On a small vehicle's sprung wheel, a coil spring round a vertical post pushes up against a cap on the post's end. Heights are from the spring's upper end, upward positive.

- Post: 11.94 mm diameter, end face at −17 mm, with an M6 thread in it. An M6 x 30 screw with a 14 mm flange comes down from above.
- Spring: 29 mm outside, 24.6 mm inside. It must stay centred and clear of the post.
- A rubber stop washer, 21 mm across, sits on the post with its top face at −20 mm. The cap must back it when the wheel reaches the top of its travel.
- Spring force: 82 N at rest, 96 N at the top.
- Free space: 30 mm radius round the post.
- Needed: 480 a year.

One turned piece can seat the spring, centre it and back the washer. A 32 mm flange, 4 mm thick, covers the 29 mm spring. Below it a 22 mm spigot fills the coil with 1.3 mm to spare all round, so the spring can't wander to the post.

The spigot is 20 mm long, which brings its end face down onto the rubber washer. A 12 mm recess, 3 mm deep, fits over the post's end. The screw then clamps metal on metal, and the recess keeps the cap central. Through 21 mm of cap, an M6 x 30 screw reaches 9 mm into the post.

The spring's 96 N is not the most that the cap takes. At the top of its travel a wheel can carry half of the loaded vehicle's 170 kg, or 834 N, and the washer passes that on. Even if one cap took it all, it would add only 7 MPa on the 120 mm² under the screw's flange, and 6061-T6 yields at 240 MPa or more. Strength doesn't matter, so 6061 bar is chosen because it cuts fast. Spigot, seat and hole are made in one chucking, so they share an axis.

CAD program (CadQuery, mm):

```python
"""Spring cap. z = 0 is the spring's seat. The spigot centres the spring, sits on the post's end, and backs a bump washer."""

import cadquery as cq

TRAVEL = 10  # each wheel has a cradle of its own, which slides this far up and down on two posts
CRADLE_T = 6
CRADLE_Z = 144
SLEEVE_UP = 40
SLEEVE_Z = CRADLE_Z + CRADLE_T + SLEEVE_UP  # top of a sleeve
BUSH_BORE = 12
BUSH_T = 1
SPRING_FITTED = 75
SPRING_Z = CRADLE_Z + CRADLE_T + SPRING_FITTED  # underside of a spring cap's flange
BUMP_T = 4
BUMP_Z = SLEEVE_Z + BUSH_T + TRAVEL + BUMP_T  # top of the upper bump washers
SPRING_CAP_D, SPRING_CAP_T, SPIGOT_D, SPIGOT_L, SPIGOT_SEAT = 32, 4, 22, SPRING_Z - BUMP_Z, 3
FREE = {3: 3.4, 4: 4.5, 5: 5.5, 6: 6.6, 8: 9}  # clearance holes
LEAD = 0.5  # lead-in chamfers


def lathe(*corners):
    """Round piece from its half section, as (radius, z)."""
    return cq.Workplane("XZ").polyline(corners).close().revolve(360, (0, 0), (0, 1))


hole, seat, spigot, flange, floor = FREE[6] / 2, BUSH_BORE / 2, SPIGOT_D / 2, SPRING_CAP_D / 2, SPIGOT_SEAT - SPIGOT_L
cap = lathe((hole, floor), (seat, floor), (seat, LEAD - SPIGOT_L), (seat + LEAD, -SPIGOT_L), (spigot - 1, -SPIGOT_L), (spigot, 1 - SPIGOT_L), (spigot, 0),
            (flange, 0), (flange, SPRING_CAP_T - LEAD), (flange - LEAD, SPRING_CAP_T), (hole, SPRING_CAP_T))

result = cap
```
